Crowns are sintered on round trays that can be stacked in two levels. I need the ring that carries a tray; with an extra set, a second ring of the same design stands on the first tray.

Underneath, the ring stands on six Ø5 pins on a 64 mm circle. A Ø58 boss rises 3.5 mm above the pin tops inside it. On top lies a Ø70 tray whose Ø60 boss reaches 1.5 mm down into the ring. The tray has the same boss upward, so a ring must fit over that too.

Work up to 20 mm tall stands on the lower tray, inside the upper ring, and needs heat from the sides, where two rods glow. The lower ring carries 7 N at up to 1560 °C in air, and the work must stay unstained.

The stack passes through a Ø81 opening and may be 1 mm off its axis. Technicians handle the ring with tongs. Make 400 a year, one per furnace.

Alumina stays stiff at 1560 °C in air and doesn't colour zirconia. The ring is dry-pressed, and its windows are cut before firing, while the material is still soft.

It is 28 mm high. The tray bosses take 1.5 mm at each end, which leaves 25 mm for work of 20.

The bore is Ø61.5: 0.75 mm a side round the tray's Ø60 boss. Fired sizes can stray by about 1%, or 0.6 mm on each part, and the two still go together. The outside is Ø70, like the tray, and passes the Ø81 opening with 5.5 mm a side; 1 mm off the axis and 1.75 of play on the boss leave the lower ring 2.75. Three more boss fits of 0.75 leave the upper tray 0.5 at most, and fired sizes can use that up: rings and trays must be stacked with their rims flush.

Four windows, 29 mm wide and 12.5 deep, open at the top edge, to let the rods' heat in to the work. Their lower corners have a 9 mm radius, as a sharp corner would start cracks. Below them 15.5 mm of closed hoop remains. The lower ring stands this way up, with its closed foot on all six pins. The upper ring must be turned over, with a window toward each rod. Upright, its hoop would stand before all but the top 6 mm of work 20 mm tall, and before the whole of a 10 mm crown: the rods, which run on above and below the ring, would reach what is behind it only at a slant, and hardly at all close to the wall. With its windows down, the lowest 11 mm of the work lie open to the rods; of work 20 mm tall, the 9 mm above stay behind the hoop, where the rods reach them only at a slant from below. The tray rests on four lands, together about 370 mm²: 7/370 = 0.02 MPa.

The model, in build123d:

```python
"""Spacer ring."""

from build123d import *

ON_BASE = (Align.CENTER, Align.CENTER, Align.MIN)
RING_D, RING_BORE, RING_H = 70, 61.5, 28
WINDOW_W = 29
WINDOW_H = 12.5
WINDOW_R = 9


def disc(d, z0, z1, mode=Mode.ADD):
    with Locations((0, 0, z0)):
        Cylinder(d / 2, z1 - z0, align=ON_BASE, mode=mode)


def bore(d, z0, z1):
    disc(d, z0, z1, Mode.SUBTRACT)


with BuildPart() as ring:
    disc(RING_D, 0, RING_H)
    bore(RING_BORE, 0, RING_H)
    with BuildSketch(Plane.XZ, Plane.YZ):
        with Locations((0, RING_H)):
            RectangleRounded(WINDOW_W, 2 * WINDOW_H, WINDOW_R)
    extrude(amount=RING_D, both=True, mode=Mode.SUBTRACT)

result = ring.part
```
